A gripper's yoke is a steel plate, 10 mm thick and 568 mm wide, that hangs on one fore-and-aft pin. A rib along its front must stiffen it and carry the pin's front end. Positions are (across, up) from the pin's axis.

- The yoke plate's top is at -14.
- The pin is 16 mm across. Its other end sits in a second rib behind, and both holes must line up.
- The gripper's legs pull on the plate about 206 mm to each side. The pin loads this rib with up to 1.2 kN, up or down.
- A keeper for the pin needs an M6 thread at (0, 16), and a front panel needs M6 threads at (-131, -6) and (131, -6).
- Other parts pass 40 mm above the pin.
- Quantity: 60 a year.

The rib is a beam loaded in the middle and held at the legs, so its depth follows the bending. It is laser-cut from 10 mm S355 and welded upright on the yoke plate.

Over most of its length it is at least 29 mm deep. Beside the middle hump, 48 mm from the pin, half of 1.2 kN at 158 mm makes 95 N·m. Over 1400 mm³ that is 68 MPa, before the yoke plate helps. Towards the ends it tapers to 5 mm, where there is little left to carry.

In the middle it rises to about 29 mm above the pin's axis. This puts back the section that the 16 mm hole takes out and makes room for the keeper's thread. The pin hole is reamed in line with the rear rib's once the yoke is welded.

The part in OpenSCAD (millimetres):

```openscad
// Yoke front rib.

$fn = 96;

YOKE_HALF = 284;
YOKE_Z = -24;
YOKE_T = 10;
YOKE_TOP = YOKE_Z + YOKE_T;
YOKE_RIB_T = 10;
ROCK_PIN = 16;
KEEPER_Z = 16;
PANEL_SCREW = [131, -6];
PANEL_SCREW_D = 6;
ARC_STEPS = 16;
eps = 0.01;

// An outline from its right half, listed from the bottom up.
function symmetric(half) = concat(
    half,
    [for (i = [len(half) - 1 : -1 : 0]) if (half[i][0] != 0)
        [-half[i][0], half[i][1], half[i][2]]]
);

function unit(v) = v / norm(v);
function xy(p) = [p[0], p[1]];

// The points of a corner of radius r, with u and v the ways to its neighbours.
function corner(at, u, v, r) =
    let (
        half = acos(u * v) / 2,
        centre = at + unit(u + v) * r / sin(half),
        start = at + u * r / tan(half) - centre,
        from = atan2(start[1], start[0]),
        turn = (u[1] * v[0] - u[0] * v[1] > 0 ? 1 : -1) * (180 - 2 * half)
    )
    [for (i = [0 : ARC_STEPS])
        let (a = from + turn * i / ARC_STEPS)
        centre + r * [cos(a), sin(a)]];

// A polygon of [x, y, corner radius].
module rounded(points) {
    n = len(points);
    polygon([
        for (i = [0 : n - 1])
            let (
                at = xy(points[i]),
                r = points[i][2],
                u = unit(xy(points[(i + n - 1) % n]) - at),
                v = unit(xy(points[(i + 1) % n]) - at)
            )
            each (r > 0 ? corner(at, u, v, r) : [at])
    ]);
}

// Holes down through a plate of thickness t.
module through(points, d, t) {
    for (p = points)
        translate([p[0], p[1], -eps])
            cylinder(d = d, h = t + 2 * eps);
}

module yoke_front_rib() {
    difference() {
        linear_extrude(YOKE_RIB_T)
            rounded(symmetric([
                [YOKE_HALF - 12, YOKE_TOP, 0],
                [YOKE_HALF - 12, YOKE_TOP + 5, 0],
                [170, 15, 40],
                [48, 15, 60],
                [0, 31, 30]
            ]));
        through([[0, 0]], ROCK_PIN, YOKE_RIB_T);
        through([[0, KEEPER_Z], PANEL_SCREW, [-PANEL_SCREW[0], PANEL_SCREW[1]]],
                PANEL_SCREW_D, YOKE_RIB_T);
    }
}

yoke_front_rib();
```
